We need the former for a 230 V coil: 7,300 turns of 0.095 mm enamelled wire on the centre leg of an E magnet.

Measured from the coil's axis and the middle of its length: the fixed and the moving centre leg, both 12 deep and 9 high, enter from left and right, and the moving one must slide. The magnet's outer legs start 13 above and below. The case holds the former between faces 13 in front and 13 behind. Its ends bear on the core's yoke and on a stop in the case, 22 apart.

It also carries two sheet-metal leads, 0.4 thick, at the right end, 10.4 in front of the axis and 10 above and below. Each has a cross bar, 0.8 wide and 14 long, that starts 0.1 outside the end face; its outer end must stay free for soldering. From the bar's middle a leaf spring, 3 wide, runs out to the right. The coil runs warm, all day.

The winding stays warm for years, and soldering follows on the leads, so the former is PBT-GF30 V0, moulded round the two leads. They lie in the mould's parting.

The bore is 12.4 x 9.4 mm at its narrowest, 0.2 mm clear of the legs all round, and widens to both ends with the draft. The tube round it has walls of about 1 mm and 1 mm corner radii for the fine wire.

Flanges are 1.4 mm thick and 26 x 25.6 mm, which leaves 0.2 mm to the magnet's outer legs. Between them is 19.2 mm. A winding 5.3 mm high fills it about half with copper: 7,300 x 0.0071 / (19.2 x 5.3) = 0.51.

A groove 0.5 mm deep in the right flange leads the wire's start out, clear of the upper layers. Outside that flange a bar, 2.4 mm deep and standing out by 2.1 mm, encloses the leads' cross bars, and their outer ends stand free by 4.2 mm.

CAD program (FreeCAD, mm):

```python
"""Bobbin."""

from math import radians, tan

import FreeCAD as App
import Part
from FreeCAD import Vector

DRAFT = 0.5
FIT = 0.1
PLAY = 0.2
SIDES = (1, -1)
ROW_Z, COIL_ROW_Z = 16.3, 16.9
TIP_Z = 9.4
MAGNET_Y = 38
STACK = 12
CENTRE_LEG = 9
BOBBIN_X, FLANGE_T, BOBBIN_D, BOBBIN_H = (-14.8, 7.2), 1.4, 26, 25.6
BOBBIN_L, BOBBIN_AT = BOBBIN_X[1] - BOBBIN_X[0], Vector(sum(BOBBIN_X) / 2, MAGNET_Y, 0)
TUBE_D = STACK + 2.4
TUBE_H = CENTRE_LEG + 2.4
TUBE_R = 1
START_W, START_DEPTH = 1.2, 0.5
LEAD_X, LEAD_Y, LEAD_Z = BOBBIN_X[1] + FIT, 27.8, TIP_Z + COIL_ROW_Z - ROW_Z
LEAD_W, LEAD_T = 3, 0.4
TAG_L, TAG_W, POST_WALL = 7, 0.8, 1


def drafted(width, height, amount, turn):
    """A block with mould draft, widening away from the origin along +y turned about z."""
    x, z, grow = width / 2, height / 2, amount * tan(radians(DRAFT))
    block = Part.makeWedge(-x, 0, -z, -z - grow, -x - grow,
                           x, amount, z, z + grow, x + grow)
    return block.rotated(Vector(0, 0, 0), Vector(0, 0, 1), turn)


def make_coil_lead(at):
    """The foot of a leaf spring on a cross bar, of which one end is the solder tag and the other keys it in the bobbin."""
    foot = Part.makeBox(TAG_W + 2 * POST_WALL, LEAD_T, LEAD_W, at + Vector(0, -LEAD_T, -LEAD_W / 2))
    bar = Part.makeBox(TAG_W, LEAD_T, 2 * TAG_L, at + Vector(0, -LEAD_T, -TAG_L))
    return foot.fuse(bar)


def bobbin_leads():
    return [make_coil_lead(Vector(LEAD_X, LEAD_Y, s * LEAD_Z) - BOBBIN_AT) for s in SIDES]


# Flanges
bobbin = Part.makeBox(BOBBIN_L, BOBBIN_D, BOBBIN_H, Vector(-BOBBIN_L / 2, -BOBBIN_D / 2, -BOBBIN_H / 2))
bobbin = bobbin.makeFillet(1, [e for e in bobbin.Edges if e.BoundBox.XLength > BOBBIN_L / 2])
for turn in (0, 180):
    bobbin = bobbin.cut(drafted(BOBBIN_L - 2 * FLANGE_T, 2 * BOBBIN_H, BOBBIN_D, turn))

# Tube
half = [(TUBE_D / 2, 0.07 - TUBE_H / 2), (TUBE_D / 2, TUBE_H / 2 - 0.07), (0, TUBE_H / 2)]
outline = [Vector(-BOBBIN_L / 2, y, z) for y, z in half + [(-y, -z) for y, z in half]]
tube = Part.Face(Part.makePolygon(outline + outline[:1])).extrude(Vector(BOBBIN_L, 0, 0))
corners = [e for e in tube.Edges if abs(e.CenterOfMass.x) < 1 and abs(e.CenterOfMass.y) > 1]
tube = tube.makeFillet(TUBE_R, corners)
bobbin = bobbin.fuse(tube).removeSplitter()
for turn in (-90, 90):
    bobbin = bobbin.cut(drafted(STACK + 2 * PLAY, CENTRE_LEG + 2 * PLAY, BOBBIN_L, turn))

# The winding's start lies in a groove of the flange, clear of the layers
groove = drafted(2 * START_DEPTH, START_W, BOBBIN_D, 180)
bobbin = bobbin.cut(groove.translated(Vector(BOBBIN_L / 2 - FLANGE_T, 0, TUBE_H / 2 + FIT + START_W / 2)))

# A bar outside the flange holds both leads; their tags stand free above and below, to be wrapped and dipped
post_w, post_d = TAG_W + 2 * POST_WALL, LEAD_T + 2 * POST_WALL
post_at = Vector(LEAD_X + TAG_W / 2 + PLAY, LEAD_Y - LEAD_T / 2, 0) - BOBBIN_AT
post = Part.makeBox(post_w, post_d, BOBBIN_H, post_at - Vector(post_w / 2, post_d / 2, BOBBIN_H / 2))
bobbin = bobbin.fuse(post).removeSplitter()
for lead in bobbin_leads():
    bobbin = bobbin.cut(lead)

result = bobbin.removeSplitter()
Part.show(result)
```
